Floor for a drone's batteries, 200 a year, lowered in through a 270 mm round hatch.

Datum: craft's centre, nose at -y. On it lie two packs side by side, each 90 x 200 mm (long in y) and 2.45 kg, on two rubber pads, 20 mm wide, along y ±84, held by two 20 mm straps that pass round them and under the floor at y ±58. A flight controller sits at x -112; its leads go down at x -100, y ±36. Landings reach 3 g.

It rests on a metal ring of radius 117 to 131, with cross-bars beyond y ±88 and a 12 mm spoke along y 0. At nose and tail the ring is notched, 77 mm wide, beyond y ±106. Tapped M3 holes are at x ±45, y ±117. Screw heads stand up from the ring: 7.6 mm across at x ±83, y ±92; 5.7 mm across at x ±10, y 99, at x ±28.5, y 0, and at radius 125, 9 mm clockwise of each arm line (every 60° from +x). Two power sockets, together 71 x 17 mm, rise at y 119.

At 3 g the packs weigh 4.9 x 29.4 = 144 N, but their pads lie at the edge of the ring's cross-bars, which start at y 88, so the floor is bent little. A 2 mm phenolic laminate sheet is enough, and it insulates under the batteries. It is routed flat, with every opening cut in the same set-up.

The disc is 262 mm across, matching the ring and passing the hatch with 4 mm all round. It must lie flat, so it has clearance holes over the ring's screw heads: 9 mm for M4 and 7 mm for M3. The two heads at x ±28.5 fall in long slots 8 mm wide.

Strap slots of 24 x 4 mm sit just outside the packs, at x ±91, so the straps pull straight down. Two 20 x 12 mm slots take grommets for the controller's leads. A 77 mm notch at the tail lets the power sockets stand through. The remaining slots save weight.

The part in CadQuery (millimetres):

```python
"""Deck."""

import cadquery as cq

ARM_ANGLES = [240 - 60 * k for k in range(6)]  # rotors 1 to 6, clockwise from the nose (-y)
M3_CLEAR = 3.4
STUD_X = 83
RAIL_SCREW_Y = 92
FEET = [(sx, sy) for sy in (1, -1) for sx in (1, -1)]
SHEET = 2
DECK_D = 262
DECK_SCREW = (45, 117)
HEAD_ROOM = {3: 7, 4: 9}
DECK_SCREWS = [(sx * DECK_SCREW[0], sy * DECK_SCREW[1]) for sx, sy in FEET]
RING_BAR = (88, 106)
RING_NOTCH = 77
RAIL_SCREWS = [(sx * STUD_X, sy * RAIL_SCREW_Y) for sx, sy in FEET]
RIB_FLANGE_AT = 125
RIB_SCREW = 9
CABLE_SLOT_AT, CABLE_SLOT = (-100, 36), (20, 12)
LONG_SLOTS, LONG_SLOT, SHORT_SLOT = (9, 28.5), (86, 8), (34, 5)
SIDE_SLOTS, END_SLOTS, END_SLOT_X = (56, 68, 80), (60, 70, 80), 42
STANDOFFS = [(s * x, y) for x, y in ((LONG_SLOTS[1], 0), (10, 99)) for s in (1, -1)]
PACK_SIZE = (90, 200, 65)
PACK_X = 45.5
STRAP_T = 1.5
STRAP_Y = 58
STRAP_SLOT = (24, 4)
STRAP_X = PACK_X + PACK_SIZE[0] / 2


def rib_screws():
    screw = cq.Vector(RIB_FLANGE_AT, -RIB_SCREW, 0)
    turns = [cq.Location((0, 0, 0), (0, 0, 1), a) for a in ARM_ANGLES]
    return [(turn * cq.Location(screw)).toTuple()[0][:2] for turn in turns]


def deck_slots():
    """Middle, length and width, and direction of each slot in the deck."""
    both = (1, -1)
    slots = [((s * x, 0), LONG_SLOT, 90) for x in LONG_SLOTS for s in both]
    slots += [((s * x, 0), SHORT_SLOT, 90) for x in SIDE_SLOTS for s in both]
    slots += [((s * END_SLOT_X, t * y), SHORT_SLOT, 0) for y in END_SLOTS for s in both for t in both]
    slots += [((s * (STRAP_X + STRAP_T / 2), t * STRAP_Y), STRAP_SLOT, 90) for s in both for t in both]
    return slots + [((CABLE_SLOT_AT[0], s * CABLE_SLOT_AT[1]), CABLE_SLOT, 0) for s in both]


deck = cq.Workplane("XY").circle(DECK_D / 2)
for middle, (length, width), turn in deck_slots():
    deck = deck.pushPoints([middle]).slot2D(length, width, turn)
deck = (
    deck.pushPoints(rib_screws() + STANDOFFS[2:])
    .circle(HEAD_ROOM[3] / 2)
    .pushPoints(RAIL_SCREWS)
    .circle(HEAD_ROOM[4] / 2)
    .pushPoints(DECK_SCREWS)
    .circle(M3_CLEAR / 2)
    .extrude(SHEET)
)

# the packs' sockets stand up through it
notch = (
    cq.Workplane("XY")
    .box(RING_NOTCH, DECK_D / 2, SHEET, centered=(True, False, False))
    .edges("|Z")
    .fillet(4)
    .translate((0, RING_BAR[1], 0))
)

result = deck.cut(notch)
```
